- Needed: a cover over the cable opening in the back panel of a walking exoskeleton. It also carries two sockets.
- Datum: midway between two M3 nuts in the panel, which stand at x ±44; y up, z out from the panel.
- The opening spans x ±36 and y −40 to 51. Cords come out through it, and a radio behind it must be heard.
- One socket faces left and one right, at y −20. Each has an M8 thread that takes a wall of up to 10 mm, with a nut inside. Plugs 9.4 mm in diameter and 24 mm long go in from the sides.
- Handle posts, 14 mm in diameter, stand at (±81, 39) and (±81, −105). The panel ends at y 70. A handle passes 51 mm above the panel.
- There must be a place for a badge and a name.
- Plugs are pulled daily; wiped with disinfectant.
- Number: 100 a year.

Metal would screen the radio, so the cover is PA12. At 100 a year I sinter it, which also allows the sockets' inner pads without slides in a mould. Raw sintered PA12 is grainy and slightly porous, and holds dirt that a wipe leaves behind, so I have the cover vapour-smoothed after sintering, which melts its skin shut. The sockets' bores are gauged after that, as smoothing shifts sizes slightly.

The shield shape is 132 mm wide and 138 mm high. It covers the opening with room for the screws outside it, and leaves 8 mm to the upper handle posts. Walls and roof are about 2.5 mm. The sides slope inward, and the middle is raised to 24 mm for the cords. A round badge and a name strip stand 1.2 mm proud on it.

A sloping thin wall is a poor seat for a socket. Each side therefore has a round pad, 13 mm across and 8 mm long, square to the plug and bored 8.2 mm.

Two 11 mm posts carry the screw load straight down to the panel. The heads sit in counterbores at z 16, so M3 × 20 screws reach the nuts.

The model, in CadQuery:

```python
"""Electronics cover. A shield with a raised middle, a round badge and a name strip.
The brief's datum lies at y 345 here; x and z are the same.
Sintered PA12, vapour-smoothed all over; the sizes are those after smoothing."""

import math
import cadquery as cq

HOOD_SCREWS, HOOD_H, HOOD_PORT, SERVICE_FLAP = [(-44, 345), (44, 345)], 24, (66, 325, 10), (37, 351, 55, 368)
PORT_WALL = 8
CLEAR = {3: 3.4, 4: 4.5, 5: 5.5, 6: 6.6, 8: 9}


def corner(before, point, after):
    """Start, middle and end of the arc that rounds a corner."""
    a, p, b = (cq.Vector(*q[:2]) for q in (before, point, after))
    r, u, v = point[2], (p - a).normalized(), (b - p).normalized()
    turn = u.getAngle(v)
    back = r * math.tan(turn / 2)
    return p - u * back, p + (v - u).normalized() * (r / math.cos(turn / 2) - r), p + v * back


def outline(points, z):
    """A wire at height z through corners (x, y, radius)."""
    arcs = [corner(points[k - 1], p, points[(k + 1) % len(points)]) for k, p in enumerate(points)]
    first = arcs[0][0]
    path = cq.Workplane(origin=(0, 0, z)).moveTo(first.x, first.y)
    for k, (start, middle, end) in enumerate(arcs):
        if k:
            path = path.lineTo(start.x, start.y)
        path = path.threePointArc((middle.x, middle.y), (end.x, end.y))
    return path.close().val()


def oblong(x0, y0, x1, y1, r, z):
    return outline([(x0, y0, r), (x1, y0, r), (x1, y1, r), (x0, y1, r)], z)


def symmetric(half):
    """The points of a right half, followed by their mirror images."""
    return half + [(-x, y, r) for x, y, r in half[::-1]]


def shield(inset, z):
    return outline(symmetric([(50 - inset, 272 + inset, 22 - inset), (HOOD_PORT[0] - inset, 320, 60), (HOOD_PORT[0] - inset, 410 - inset, 14 - inset)]), z)


def loft(*wires):
    return cq.Workplane().add(list(wires)).toPending().loft(ruled=True)


def slab(x0, y0, x1, y1, r, low, high):
    """A block with rounded upright edges between two heights."""
    return (
        cq.Workplane(origin=(x0, y0, low))
        .box(x1 - x0, y1 - y0, high - low, centered=False)
        .edges("|Z")
        .fillet(r)
    )


cover = loft(shield(0, 0), shield(5, HOOD_H - 4)).edges(">Z").fillet(4)
cover = cover.union(loft(oblong(-36, 286, 36, 400, 8, HOOD_H - 4), oblong(-31, 292, 31, 396, 5, HOOD_H)))
cover = cover.union(cq.Workplane(origin=(0, 350, HOOD_H)).circle(46 / 2).extrude(1.2))
cover = cover.union(slab(-27, 301, 27, 310, 4, HOOD_H, HOOD_H + 1.2))
cover = cover.cut(loft(shield(2.5, 0), shield(7.2, HOOD_H - 6.5)))
cover = cover.cut(slab(-29, 294, 29, 394, 4, 0, HOOD_H - 2.5))
cover = cover.union(cq.Workplane().pushPoints(HOOD_SCREWS).circle(11 / 2).extrude(HOOD_H - 5))

# a groove 0.7 deep in the shape of a flap; the roof stays closed
x0, y0, x1, y1 = SERVICE_FLAP
groove = slab(x0, y0, x1, y1, 1.5, HOOD_H - 4.7, HOOD_H).cut(
    slab(x0 + 1, y0 + 1, x1 - 1, y1 - 1, 0.5, HOOD_H - 4.7, HOOD_H)
)
cover = cover.cut(groove)

cover = (
    cover.copyWorkplane(cq.Workplane(origin=(0, 0, HOOD_H)))
    .pushPoints(HOOD_SCREWS)
    .cboreHole(CLEAR[3], 7, HOOD_H - 16, depth=HOOD_H)
)

for side in (1, -1):
    port = cq.Workplane("YZ", origin=(side * (HOOD_PORT[0] - PORT_WALL), *HOOD_PORT[1:]))
    cover = cover.union(port.circle(13 / 2).extrude(side * PORT_WALL))
    port = cq.Workplane("YZ", origin=(side * (HOOD_PORT[0] - PORT_WALL), *HOOD_PORT[1:]))
    cover = cover.cut(port.circle(8.2 / 2).extrude(side * PORT_WALL))

result = cover
```
